Each of the rover's six legs has an upright plate, and its power cable ends in a socket at the top of it. Please design the piece that carries this socket.

The upright's top edge is 15 mm thick and 100 mm long. It has two M4 threads on its centreline, 18 mm either side of the middle, which is your datum. The socket's axis is vertical, 21.5 mm from the centreline toward the frame and 36 mm along the edge from the middle. On three legs that is to the left, on three to the right.

The socket has an M16 × 1.5 mounting thread and a 20 mm flange. Its 16 mm body and moulded cable hang down beside the upright. People plug and unplug it by hand, so allow 100 N. Dry sand, indoors. Six a year in all.

Three left-handed and three right-handed positions suggest one flat piece that can be turned over. The two screw holes are symmetrical about the middle and the socket's thread goes right through, so either face can be the top and one drawing serves all six.

It is laser-cut from 5 mm 6061, then drilled and tapped. The M16 × 1.5 thread gets just over three turns in that thickness. The socket's axis stands 14 mm from the upright's face, so its 16 mm body hangs 6 mm clear.

A hand's 100 N at that 14 mm gives 1.4 N m. Across the 76 mm width at the upright that is about 4 MPa. The side away from the socket carries nothing, so it is cut off at a slant. Corners have a 3 mm radius for the hands that reach past.

The model, in CadQuery:

```python
"""Socket plate. The middle of the upright's top edge is at x = -70.5, y = 0, z = 0; the frame lies toward -x, y runs along the edge and z is up."""

import cadquery as cq

TRACK = 1070
FRAME_W = 750
BRACKET_T = 20
BEAM, BEAM_GAP = 50, 6
UPRIGHT_T = 15
UPRIGHT_W = 100
UPRIGHT_IN = FRAME_W / 2 + BRACKET_T + BEAM + 2 * BEAM_GAP - TRACK / 2
UPRIGHT_OUT = UPRIGHT_IN + UPRIGHT_T
SOCKET_PLATE_T = 5
SOCKET_AT = (-92, 36)
SOCKET_THREAD = 16  # M16 x 1.5, modelled at its nominal diameter
CLEAR = {3: 3.4, 4: 4.5, 5: 5.5, 6: 6.6, 8: 9, 12: 13}
BOTH = (-1, 1)

PLATE_SCREW_Y = 18
UPRIGHT_MID = UPRIGHT_IN + UPRIGHT_T / 2

tip, back = SOCKET_AT[0] - 15, -PLATE_SCREW_Y - 8
plate = (
    cq.Workplane("XY")
    .polyline([
        (UPRIGHT_OUT, back),
        (UPRIGHT_OUT, UPRIGHT_W / 2),
        (tip, UPRIGHT_W / 2),
        (tip, SOCKET_AT[1] - 20),
        (UPRIGHT_IN - 2, back),
    ])
    .close()
    .extrude(SOCKET_PLATE_T)
    .edges("|Z")
    .fillet(3)
)

# upright screws
plate = (
    plate.faces(">Z")
    .workplane(origin=(0, 0, 0))
    .pushPoints([(UPRIGHT_MID, side * PLATE_SCREW_Y) for side in BOTH])
    .hole(CLEAR[4])
)

# socket
plate = (
    plate.faces(">Z")
    .workplane(origin=(0, 0, 0))
    .pushPoints([SOCKET_AT])
    .hole(SOCKET_THREAD)
)

result = plate
```
